We need a jaw to anchor a flat cable sleeve in the base of a robot, 200 a year. The sleeve is rubber, 9 mm thick and 73 high, and stands on edge. It must be squeezed to 8 mm over its whole height, since each of its 13 cables has to be gripped. Allow 50 N of pull along it.

Datum: x outward from the sleeve's middle, y along it, z up from the base's floor. The sleeve stands from z = 5 to 78. A fixed bracket backs it at x = 4. It is 4 mm thick, with M4 threads at y = ±5, z = 82.5. The bracket's foot is 4 mm thick and runs inward under the jaw, with a slot from x = −23 to −14.6, 20.4 wide. Screw heads on the foot begin at x = −27.7. A stop peg sweeps overhead at z = 89. The space is dry and closed.

The threads are all above the sleeve, so a plain bar would grip the top cables and gape at the bottom. I give the jaw a toe that hooks into the foot's slot, and the two screws pull the top in against it.

A heel at the top reaches over the sleeve, 0.5 mm clear, and seats on the bracket. It leaves exactly 8 mm, so the squeeze doesn't depend on how hard the fitter tightens. The bar is 8 mm thick and the top ends at z = 86.5, 2.5 mm under the peg.

Toe, bar and heel all lie in one outline, so the jaw is laser cut from 20 mm S235 plate. Only the two 4.5 mm holes are drilled across it. The outline's corners are rounded, most by 0.5 mm, but that doesn't spare the rubber where the sleeve leaves the jaw: the laser leaves the two upright edges of the gripping face, at y = ±10, sharp. After the drilling, both are filed round by 1 mm, from the foot to the top of the sleeve. A width of 20 mm leaves 0.4 mm of play in the slot, but rolled plate may be up to 1 mm over, and then the toe doesn't go in. Where the plate measures over 20.2 mm, the jaw must be milled to 20 ± 0.1 mm before it is drilled.

The part in CadQuery (millimetres):

```python
"""Clamp jaw, drawn flat as it is cut: x is the brief's x, y is the brief's z (height above the base's floor),
and z runs through the plate, from 0 at the brief's y = 10 to 20 at its y = -10."""

import cadquery as cq

CLEAR = {3: 3.4, 4: 4.5, 5: 5.5, 6: 6.6, 8: 9, 10: 11, 14: 15.5}

LINER = 5
BRACKET_SHEET = 4

MAIN_CABLE, ELBOW_CABLE, THIN_CABLE, LEAD_WIRE = 7, 6, 5, 3  # diameters: power cables of the robot's two main motors, and of its elbow motor; the motors' other cables; the battery's lead
BAND_CABLES, BAND_WALL, BAND_WEB = [LEAD_WIRE, MAIN_CABLE, THIN_CABLE, ELBOW_CABLE, *[THIN_CABLE] * 8, MAIN_CABLE], 1, 0.25
BAND_LEVELS = [BAND_WALL + d / 2 + sum(below + BAND_WEB for below in BAND_CABLES[k + 1:]) for k, d in enumerate(BAND_CABLES)]
BAND_T = MAIN_CABLE + 2 * BAND_WALL
BAND_H = BAND_LEVELS[0] + LEAD_WIRE / 2 + BAND_WALL
CLAMP_GAP, JAW_T, JAW_W = BAND_T - 1, 8, 20
CLAMP_TOE = 23
GRIP_EDGE = 1  # radius of the gripping face's upright edges, where the sleeve leaves the jaw
HEEL_Z = LINER + BAND_H + 0.5
CLAMP_TOP, CLAMP_SCREWS = HEEL_Z + 8, [(y, HEEL_Z + 4) for y in (-5, 5)]


def clamp_jaw_flat():
    """The plate with its rounded corners; the third number of a point is the corner's radius."""
    face, back, t = -CLAMP_GAP / 2, -CLAMP_GAP / 2 - JAW_T, BRACKET_SHEET
    corners = [
        (face, t, 1),
        (face, HEEL_Z, 0.5),
        (-face, HEEL_Z, 0.5),
        (-face, CLAMP_TOP, 0.5),
        (back, CLAMP_TOP, 0.5),
        (back, t + JAW_T, 4),
        (-CLAMP_TOE, t + JAW_T, 3),
        (-CLAMP_TOE, 0.5, 0.5),
        (JAW_T - CLAMP_TOE, 0.5, 0.5),
        (JAW_T - CLAMP_TOE, t, 0.5),
    ]
    plate = cq.Workplane("XY").polyline([(x, y) for x, y, _ in corners]).close().extrude(JAW_W)
    for x, y, r in corners:
        plate = plate.edges("|Z").edges(cq.selectors.NearestToPointSelector((x, y, JAW_W / 2))).fillet(r)
    return plate


def make_clamp_jaw():
    """The cutter wraps round the gripping face and takes only its two upright edges. It ends at the sleeve's top, where the heel's corner begins."""
    face, r = -CLAMP_GAP / 2, GRIP_EDGE
    screw_holes = (
        cq.Workplane("YZ", origin=(face - JAW_T, 0, 0))
        .pushPoints([(z, JAW_W / 2 + y) for y, z in CLAMP_SCREWS])
        .circle(CLEAR[4] / 2)
        .extrude(JAW_T + CLAMP_GAP)
    )
    cutter = (
        cq.Workplane("XZ")
        .moveTo(face - 2 * r, -r)
        .lineTo(face + r, -r)
        .lineTo(face + r, JAW_W + r)
        .lineTo(face - 2 * r, JAW_W + r)
        .lineTo(face - 2 * r, JAW_W)
        .lineTo(face - r, JAW_W)
        .tangentArcPoint((face, JAW_W - r), relative=False)
        .lineTo(face, r)
        .tangentArcPoint((face - r, 0), relative=False)
        .lineTo(face - 2 * r, 0)
        .close()
        .extrude(-(LINER + BAND_H))
    )
    return clamp_jaw_flat().cut(screw_holes).cut(cutter)


result = make_clamp_jaw()
```
